- Covers the infrared obstacle sensor in the nose of a warehouse robot, and hides it from view.
- Sits in a moulded frame: a pocket 118.5 x 46.5 mm with R1.5 corners, and behind it a ledge round an opening of 109 x 37.
- Two signal lamps show through it by light pipes 3.8 mm across, with 6 mm heads in front. From the pocket's middle, seen from outside, they stand 48 to the left, at 2 and 13 below.
- Must pass the sensor's infrared beam.
- Dust and wiping; no load.
- 1,500 a year.

A pane that looks black but passes infrared does both jobs, so the material is infrared-clear black acrylic. It is flat, and a laser cuts the outline and both holes in one pass without a tool.

The pane measures 117.5 x 45.5 mm, which leaves 0.5 mm all round in the pocket. Its corners are R2, larger than the pocket's R1.5, so they can't bind. It overlaps the ledge by a little over 4 mm on every side, enough for a line of glue outside the sensor's view.

Two millimetres of thickness is plenty for a pane held round its whole edge. The lamp holes are 4 mm: the 3.8 mm pipes slip in, and their 6 mm heads cover the gap.

The part in FreeCAD (millimetres):

```python
"""Sensor window."""

import FreeCAD as App
import Part
from FreeCAD import Vector

WINDOW_L = 124
WINDOW_H = 52
PANE_T = 2
LAMP_D, LAMPS = 4, [(-48, -2), (-48, -13)]  # the obstacle sensor's two signal lamps


def holes(shape, d, z0, z1, at):
    return shape.cut([Part.makeCylinder(d / 2, z1 - z0, Vector(x, y, z0)) for x, y in at])


def blocks(length, width, z0, z1, r):
    block = Part.makeBox(length, width, z1 - z0, Vector(-length / 2, -width / 2, z0))
    upright = [e for e in block.Edges if e.BoundBox.ZLength > (z1 - z0) / 2]
    return block.makeFillet(r, upright)


pane = blocks(WINDOW_L - 6.5, WINDOW_H - 6.5, 0, PANE_T, r=2)
pane = holes(pane, LAMP_D, 0, PANE_T, LAMPS)

result = pane
Part.show(result)
```
